Front half of an exhibit figure's trunk, a fixed cover with no load but its own weight. The datum is the figure's axis at the waist joint: z up, y to the back.
- It meets the trunk's back half in the plane y = 0. Four 4.2 mm thread-forming screws come from behind at x ±132, z 66 and 160, so that the back can be removed.
- It stands on a waist band and is glued to it. The band's spigot, x ±84.7 and y −94.7 to 44.7, rises 8 mm.
- A neck 90 mm across rises on the axis from z 305.
- Shoulder drums 150 mm across lie fore and aft at x ±258, z 315. A 32 mm square bar runs between them at z 289. A cone from each drum, 152 mm across, meets the trunk at x ±157, z 267.
- An orange arc is set into the belly: radii 131 to 175 about z −65, its flat back at y −118.
- A boss 98 mm across stands in front of the waist at z −15.
- Needed: two a year.

The back must come off for service, so the trunk parts at y = 0 and this half holds the threads. Solid bosses reach 18 mm in from the joint, with 3.3 mm pilot holes 16 mm deep.

It is printed in PETG, upright on its waist; two a year would never pay for a mould. The skin is 3.2 mm and the floor 5 mm, enough for a shell that carries only itself.

The neighbours shape the openings. The neck passes a 94 mm hole in a spherical hollow. The drums get 154 mm cut-outs, 2 mm clear all round, and the sides are open for the shoulders' cones and the bar. The shoulder corners stay solid, so these cuts don't leave thin edges.

The belly arc lies in a pocket with 0.3 mm of play and 4 mm of material behind it. A round clearance at the waist frees the boss.

The model, in CadQuery:

```python
"""Chest."""

import math
import cadquery as cq

PILOT = {2.9: 2.3, 4.2: 3.3}  # for thread-forming screws in plastic


def polar(radius, angle, at=(0, 0)):
    return at[0] + radius * math.cos(math.radians(angle)), at[1] + radius * math.sin(math.radians(angle))


def link_shape(plane, a, ra, b, rb):
    """Two circles and their common tangents."""
    way = math.degrees(math.atan2(b[1] - a[1], b[0] - a[0]))
    side = math.degrees(math.acos((ra - rb) / math.dist(a, b)))
    return (
        plane.moveTo(*polar(ra, way + side, a))
        .threePointArc(polar(ra, way + 180, a), polar(ra, way - side, a))
        .lineTo(*polar(rb, way - side, b))
        .threePointArc(polar(rb, way, b), polar(rb, way + side, b))
        .close()
    )


def smooth(points, wall=0, pace=None):
    """A curve through the points, or a wall's thickness to their right; it runs at the pace of another row of points."""
    pace = pace or points
    steps = [0.0]
    for a, b in zip(pace, pace[1:]):
        steps.append(steps[-1] + math.dist(a, b))
    curve = cq.Edge.makeSpline([cq.Vector(*p) for p in points], parameters=steps)
    if not wall:
        return curve
    ways = [curve.tangentAt(step, mode="parameter") for step in steps]
    return cq.Edge.makeSpline(
        [cq.Vector(x + wall * way.y, y - wall * way.x) for (x, y), way in zip(points, ways)], parameters=steps
    )


def crowned(rows, half, wall=0):
    """A body across x. Each row holds a point of its side view on the middle plane, and the like point at half to either side."""
    middle, outer = (list(view) for view in zip(*rows))
    sections = []
    for x, view in ((-half, outer), (0, middle), (half, outer)):
        curve = smooth(view, wall, middle)
        wire = cq.Wire.assembleEdges([curve, cq.Edge.makeLine(curve.endPoint(), curve.startPoint())])
        sections.append(wire.moved(cq.Location(cq.Plane.named("YZ", (x, 0, 0)))))
    return cq.Workplane(obj=cq.Solid.makeLoft(sections))


WALL = 4
BAND_SEAT, BAND_H = 164, 31
BAND_Y = (-140, 62)
BOSS_HEIGHT = 180
BOSS_R = 49
TRUNK_FOOT = BAND_SEAT + BAND_H
TRUNK_SPAN, TRUNK_EDGE, TRUNK_WALL, TRUNK_FLOOR = 200, 3.5, 3.2, 5
TRUNK_ROWS = [((-161, -20), (-122, -20)), ((-165, 60), (-124, 60)), ((-164, 150), (-116, 150)), ((-156, 230), (-98, 226)), ((-141, 292), (-79, 282)), ((-113, 336), (-59, 322)), ((-62, 360), (-35, 349)),
              ((0, 366), (0, 360)), ((58, 352), (36, 346)), ((96, 305), (62, 300)), ((110, 230), (72, 228)), ((110, 140), (70, 140)), ((102, 60), (60, 60)), ((86, -20), (42, -20))]
FLANK = [(112, 0), (134, 20), (147, 48), (148, 82), (144, 130), (144, 180), (152, 230), (170, 290), (186, 335), (195, 375)]  # from the front: out over the hips, in at the waist, out to the shoulder
FLANK_HOLLOW, FLANK_HOLLOW_AT, FLANK_HOLLOW_X = (330, 430), (-36, 122), 138  # half axes of the spheroid that hollows it, its place, and its floor
TRUNK_SCREWS = [(-132, 66), (-132, 160), (132, 66), (132, 160)]  # places in x and z
TRUNK_BOSS_D, TRUNK_SEAT = 18, 6  # the bosses' diameter, and how far behind the joint the heads sit
TRUNK_WAY_X, TRUNK_WAY_Y = (-85, 85), (-95, 45)
DISH_R, DISH_AT = 160, (0, -45, 477)  # the hollow round the neck
ARC_CENTRE = -65
ARC_R = (131, 175)
ARC_ENDS = ((108, 11), (139, 41))
ARC_BACK = -118
NECK_D = 90
SHOULDER_X = 258
SHOULDER_H = 510
ROOT_IN, ROOT_OUT, ROOT_LEAN = (-101, -3, -48, 76, 76), (-25, 3, -18, 54, 54), 14  # centre and half axes of the cone to the trunk
SHOULDER_Z = SHOULDER_H - TRUNK_FOOT


def arc_outline(grow):
    (xi, zi), (xo, zo) = ARC_ENDS
    front = cq.Workplane("XZ", origin=(0, ARC_BACK, 0))
    arc = (
        front.moveTo(-xi, zi)
        .threePointArc((0, ARC_CENTRE + ARC_R[0]), (xi, zi))
        .lineTo(xo, zo)
        .threePointArc((0, ARC_CENTRE + ARC_R[1]), (-xo, zo))
        .close()
        .val()
    )
    arc = arc.fillet2D(2, arc.Vertices())
    return cq.Workplane("XZ", origin=(0, ARC_BACK, 0)).add(arc).toPending().offset2D(grow)


def trunk_form(wall):
    """The trunk's outside, or what lies a wall under it."""
    right = smooth(FLANK, -wall)
    left = right.mirror("YZ")
    across = cq.Wire.assembleEdges([
        right,
        cq.Edge.makeLine(right.endPoint(), left.endPoint()),
        left,
        cq.Edge.makeLine(left.startPoint(), right.startPoint()),
    ]).moved(cq.Location(cq.Plane.named("XZ", (0, 200, 0))))
    form = crowned(TRUNK_ROWS, TRUNK_SPAN, wall).intersect(
        cq.Workplane("XZ").add(across).toPending().extrude(400)
    )
    if not wall:
        form = (
            form.faces().sort(lambda f: f.Area())[-1]
            .edges().filter(lambda e: e.Center().z > 1)
            .fillet(TRUNK_EDGE)
        )
    hollow = (
        cq.Workplane("XY", origin=(FLANK_HOLLOW_X + FLANK_HOLLOW[0], *FLANK_HOLLOW_AT))
        .ellipseArc(FLANK_HOLLOW[0] + wall, FLANK_HOLLOW[1] + wall, -90, 90, startAtCurrent=False)
        .close()
        .revolve(360, (0, 0), (0, 1))
    )
    return form.cut(hollow).cut(hollow.mirror("YZ"))


def root(wall):
    """The cone from the drum to the trunk."""
    (x, y, z, a, b), (x2, y2, z2, a2, b2) = ROOT_IN, ROOT_OUT
    lean = math.radians(ROOT_LEAN)
    inner = cq.Plane(
        origin=(SHOULDER_X + x - 0.2 * wall, y, SHOULDER_Z + z),
        xDir=(0, 1, 0),
        normal=(math.cos(lean), 0, -math.sin(lean)),
    )
    outer = cq.Plane.named("YZ", (SHOULDER_X + x2, y2, SHOULDER_Z + z2))
    return cq.Workplane(obj=cq.Solid.makeLoft([
        cq.Workplane(inner).ellipse(a - wall, b - wall).val(),
        cq.Workplane(outer).ellipse(a2 - wall, b2 - wall).val(),
    ]))


# the room inside
room = trunk_form(TRUNK_WALL).cut(
    cq.Workplane("XY").box(400, 400, TRUNK_FLOOR, centered=(True, True, False))
)
for u, w in TRUNK_SCREWS:
    behind = cq.Workplane("XZ", origin=(0, TRUNK_SEAT + 100, 0))
    room = room.cut(
        link_shape(behind, (u, w), TRUNK_BOSS_D / 2, (1.2 * u, w - 8), TRUNK_BOSS_D).extrude(TRUNK_SEAT + 100 + 18)
    )
room = room.cut(cq.Workplane("XZ", origin=DISH_AT).sphere(DISH_R + WALL + 1))
for side in (-1, 1):  # solid corners at the shoulders
    room = room.cut(cq.Workplane("XY").box(34, 260, 70).translate((side * 183, 0, 335)))
room = room.cut(
    cq.Workplane("XZ", origin=(0, ARC_BACK + WALL, 0))
    .polyline([(-160, 0), (160, 0), (160, 50), (60, 118), (-60, 118), (-160, 50)])
    .close()
    .extrude(200 + ARC_BACK + WALL)
)

trunk = (
    trunk_form(0)
    .cut(cq.Workplane("XZ", origin=DISH_AT).sphere(DISH_R))
    .cut(room)
    .cut(arc_outline(0.3).extrude(200 + ARC_BACK))
)
trunk = trunk.cut(
    cq.Workplane("XY", origin=(0, 0, BOSS_HEIGHT - TRUNK_FOOT))
    .polyline([(0, BAND_Y[0]), (BOSS_R + 2, BAND_Y[0]), (BOSS_R + 2, -150), (BOSS_R + 26, -170), (0, -170)])
    .close()
    .revolve(360, (0, 0), (0, 1))
)
trunk = trunk.cut(
    cq.Workplane("XY", origin=(0, sum(TRUNK_WAY_Y) / 2, -1))
    .rect(TRUNK_WAY_X[1] - TRUNK_WAY_X[0], TRUNK_WAY_Y[1] - TRUNK_WAY_Y[0])
    .extrude(9)
    .edges("|Z")
    .fillet(20)
)

# the neck's hole, rounded on both sides
trunk = trunk.cut(cq.Workplane("XY", origin=(0, 0, 300)).circle((NECK_D + 4) / 2).extrude(70))
trunk = (
    trunk.edges(cq.selectors.BoxSelector((-50, -50, 300), (50, 50, 370), boundingbox=True))
    .filter(lambda e: e.geomType() != "LINE")
    .fillet(1)
)

# the shoulders
x, y, z, depth, height = ROOT_IN
socket = (
    cq.Workplane("YZ", origin=(120, y, SHOULDER_Z + z))
    .ellipse(depth + 2, height * math.cos(math.radians(ROOT_LEAN)) + 2)
    .extrude(100)
)
trunk = trunk.cut(socket).cut(socket.mirror("YZ"))
trunk = trunk.cut(
    cq.Workplane("XZ", origin=(0, 40, 0))
    .pushPoints([(-SHOULDER_X, SHOULDER_Z), (SHOULDER_X, SHOULDER_Z)])
    .circle(154 / 2)
    .extrude(100)
)
cone = root(-2)
trunk = trunk.cut(cone).cut(cone.mirror("YZ"))

# the front half, with its screw holes
half = trunk.intersect(cq.Workplane("XY").box(500, 200, 550).translate((0, -100, 125)))
half = half.cut(cq.Workplane("XZ").pushPoints(TRUNK_SCREWS).circle(PILOT[4.2] / 2).extrude(16))

result = half
```
